- Sliding contact that takes one signal, up to 0.5 A with its partner, from a turning ring to a fixed circuit board. Two serve each of eight rings, so 6,400 are needed a year.
- Ring: 58 mm in diameter, 1.15 wide, gilded, between barriers that stand 0.5 proud. Up to 60 rpm either way.
- Board: square to a radius of the ring. Its outer face is 44.6 from the ring's axis and it is 1.6 thick. The plated hole is 0.6 in diameter, 1.5 to one side of the centreline; the partner's is on the other side.
- A comb with slots 0.5 wide guides the contact onto its ring. It leaves the shank free to spring.
- The ring can shift radially by 0.2 mm and contact must be kept.

A round wire is both spring and contact, and costs little at 6,400 a year. Phosphor bronze of 0.4 mm fits the 0.5 mm slot and the 0.6 mm hole. It is bent, then plated with nickel and hard gold to suit the gilded ring.

The shank runs 14.9 mm inward from 0.8 mm above the board, which leaves a tail to solder. It then turns through 70 degrees into an arm of 10.2 mm. At that angle the arm lies tangent to the ring, and its tip runs 1.2 mm past the point of contact, so that the side of the wire rubs and not its cut end. The bend radius is 1 mm, or 2.5 wires, to avoid cracks.

These are the fitted sizes. When free, the arm is to stand 10 degrees closer to the ring, and that preload follows the 0.2 mm shift. The partner is the same piece turned over.

CAD program (CadQuery, mm):

```python
"""Brush, as fitted; origin at the end of its tail, 0.8 above the board's outer face, x inward along the shank."""

from math import cos, radians, sin, tan
import cadquery as cq

FLAT = 41
RING_D = 58
BRUSH_WIRE, BRUSH_Y, BRUSH_ANGLE, BRUSH_BEND, BRUSH_TIP, BRUSH_TAIL = 0.4, 1.5, 70, 1, 1.2, 0.8
BOARD_Z = 2
BOARD_T = 1.6
BOARD_TOP = BOARD_Z + BOARD_T


def polar(r, angle):
    return r * cos(radians(angle)), r * sin(radians(angle))


def brush_legs():
    """Lengths from the brush's tail to its corner, and from there to its tip, past the ring that it lies on."""
    y, x = polar((RING_D + BRUSH_WIRE) / 2, BRUSH_ANGLE)
    arm = (y - BRUSH_Y) / sin(radians(BRUSH_ANGLE))
    return FLAT + BOARD_TOP + BRUSH_TAIL - x - arm * cos(radians(BRUSH_ANGLE)), arm + BRUSH_TIP


stem, arm = brush_legs()
setback = BRUSH_BEND * tan(radians(BRUSH_ANGLE / 2))  # from the corner to each end of the bend
path = (
    cq.Workplane("XY")
    .lineTo(stem - setback, 0)
    .tangentArcPoint((setback + polar(setback, BRUSH_ANGLE)[0], polar(setback, BRUSH_ANGLE)[1]))
    .line(*polar(arm - setback, BRUSH_ANGLE))
    .wire()
)
brush = cq.Workplane("YZ").circle(BRUSH_WIRE / 2).sweep(path)

result = brush
```
